Wanted: the large gear of a spur pair in a robot's forearm. It sits on the hollow input shaft of a reducer and is driven by a 20-tooth pinion, module 1, 20° pressure angle, 29 mm away. The pair may have about 0.1 mm of play.

All levels are from the case's outer face. The pinion's teeth lie from 7 to 13 mm, and beyond them it has a hub of 17 mm diameter up to 19 mm. The shaft is 25 mm outside and 19 mm inside. It starts at 7 mm and carries a key 3 mm wide. The chamber is 44 mm across, from 6 mm to the reducer's face at 23 mm, and holds grease.

The wheel passes on 1.24 N m at peak, reversing, at up to 3,060 rpm. It is fitted to the loose reducer on the bench and need never come off. We make 1,500 a year.

With 29 mm between axes and 20 teeth on the pinion, the wheel has 38 teeth and measures 40 mm over the tips, 2 mm clear of the chamber all round. I hob it from 42CrMo4, harden it, and grind the bore afterwards so that it runs true.

As it stays on for good, it can be shrunk on. The bore is 24.98 mm, 0.02 tight. To slip on with 0.01 to spare it needs 0.03 / (25 × 12 × 10⁻⁶) = 100 °C of warming, which harms neither gear nor reducer. A keyway 1.4 mm deep backs up the grip.

The teeth are 6 mm wide, and a hub of 34 mm makes the whole 12 mm long, so it sits square on the shaft. The hub lies below the tooth roots for the hob, keeps 3.1 mm over the keyway, and clears the pinion's hub by 3.5 mm. It ends 4 mm short of the reducer.

The part in build123d (millimetres):

```python
"""A4 gear wheel. Z = 0 is its toothed end, 7 mm from the case's outer face; Z runs toward the reducer."""

from collections import namedtuple
from math import acos, cos, degrees, pi, radians, sin, tan
from build123d import *

LEAD_IN = 0.5
KEYS = {8: (3, 1.4), 11: (4, 1.8), 14: (5, 2.3), 25: (3, 1.4), 45: (4, 1.8)}  # by shaft: width, depth in the hub; DIN 6885 keys, in the sizes that motors and reducers come with
Ring = namedtuple("Ring", "pcd count screw start", defaults=[0])


def polar(radius, angle):
    return radius * cos(radians(angle)), radius * sin(radians(angle))


def shrunk(shaft):
    """The bore of a keyed hub that goes on warm."""
    return shaft - (0.06 if shaft > 30 else 0.02)


HatGear = namedtuple("HatGear", "flange flange_t ring spline spline_t spline_ring cup boss shaft bore ratio")
A4_GEAR = HatGear(80, 17, Ring(74, 12, 3), 64, 16, Ring(54, 8, 3), 44, 45, 25, 19, 50)
SPUR_MODULE = 1
WHEEL_TEETH = 38
SPUR_FACE = 6
SPUR_LENGTH = 12
BACKLASH = 0.05


def spun(points):
    """A body of revolution about Z from (radius, z) points."""
    with BuildPart() as body:
        with BuildSketch(Plane.XZ):
            Polygon(*points, align=None)
        revolve(axis=Axis.Z)
    return body.part


Turned = namedtuple("Turned", "outside inside grooves", defaults=[(), ()])


def stepped(start, *steps, bore=False, lead=LEAD_IN):
    """A profile of (diameter, up to z) steps, with a lead-in on every edge that stands out; a slight rise is a ramp."""
    way, points = -1 if bore else 1, []
    for k, (d, end) in enumerate(steps):
        r = d / 2
        rise = way * (d - steps[k - 1][0])
        first = k == 0 or rise > 4 * lead
        last = k == len(steps) - 1 or way * (d - steps[k + 1][0]) > 4 * lead
        points += [(r - way * lead, start), (r, start + lead)] if first else [(r, start + lead if rise > 0 else start)]
        points += [(r, end - lead), (r - way * lead, end)] if last else [(r, end)]
        start = end
    return points


def turned(shape):
    inside = shape.inside or [(0, shape.outside[0][1]), (0, shape.outside[-1][1])]
    with BuildPart() as body:
        add(spun([*shape.outside, *reversed(inside)]))
        for d, low, high in shape.grooves:
            add(spun([(d / 2, low), (d, low), (d, high), (d / 2, high)]), mode=Mode.SUBTRACT)
    return body.part


def block(x0, x1, y0, y1, z0, z1):
    return Solid.make_box(x1 - x0, y1 - y0, z1 - z0, Plane((x0, y0, z0)))


def keyway(shaft, low, high):
    width, depth = KEYS[shaft]
    return block(0, shaft / 2 + depth, -width / 2, width / 2, low, high)


def spur_profile(teeth, bore, hub):
    return Turned(stepped(0, (SPUR_MODULE * (teeth + 2), SPUR_FACE), (hub, SPUR_LENGTH), lead=0.3), stepped(0, (bore, SPUR_LENGTH), bore=True, lead=0.3))


WHEEL = (WHEEL_TEETH, A4_GEAR.shaft, shrunk(A4_GEAR.shaft), 34)


def gap_flank(module, teeth, radii):
    """Points on one involute flank of the tooth gap that lies on +X."""
    base = module * teeth / 2 * cos(radians(20))
    involute = lambda angle: tan(angle) - angle
    half = lambda r: pi / (2 * teeth) + BACKLASH / (module * teeth) - involute(radians(20)) + involute(acos(min(base / r, 1)))
    return [polar(r, degrees(half(r))) for r in radii]


def tooth_gap(flank_points):
    other = [(x, -y) for x, y in flank_points]
    with BuildSketch() as gap:
        with BuildLine():
            Spline(*flank_points)
            Line(flank_points[-1], other[-1])
            Spline(*other)
            Line(other[0], flank_points[0])
        make_face()
    return gap.sketch.face()


def spur_gear(teeth, shaft, bore, hub):
    pitch = SPUR_MODULE * teeth / 2
    gap = tooth_gap(gap_flank(SPUR_MODULE, teeth, [pitch + SPUR_MODULE * h for h in (-1.25, -0.8, -0.4, 0, 0.5, 1.1)]))
    with BuildPart() as gear:
        add(turned(spur_profile(teeth, bore, hub)))
        with BuildSketch(), PolarLocations(0, teeth, 180 / teeth):
            add(gap)
        extrude(amount=SPUR_FACE, dir=(0, 0, 1), mode=Mode.SUBTRACT)
        add(keyway(shaft, 0, SPUR_LENGTH), mode=Mode.SUBTRACT)
    return gear.part


result = spur_gear(*WHEEL)
```
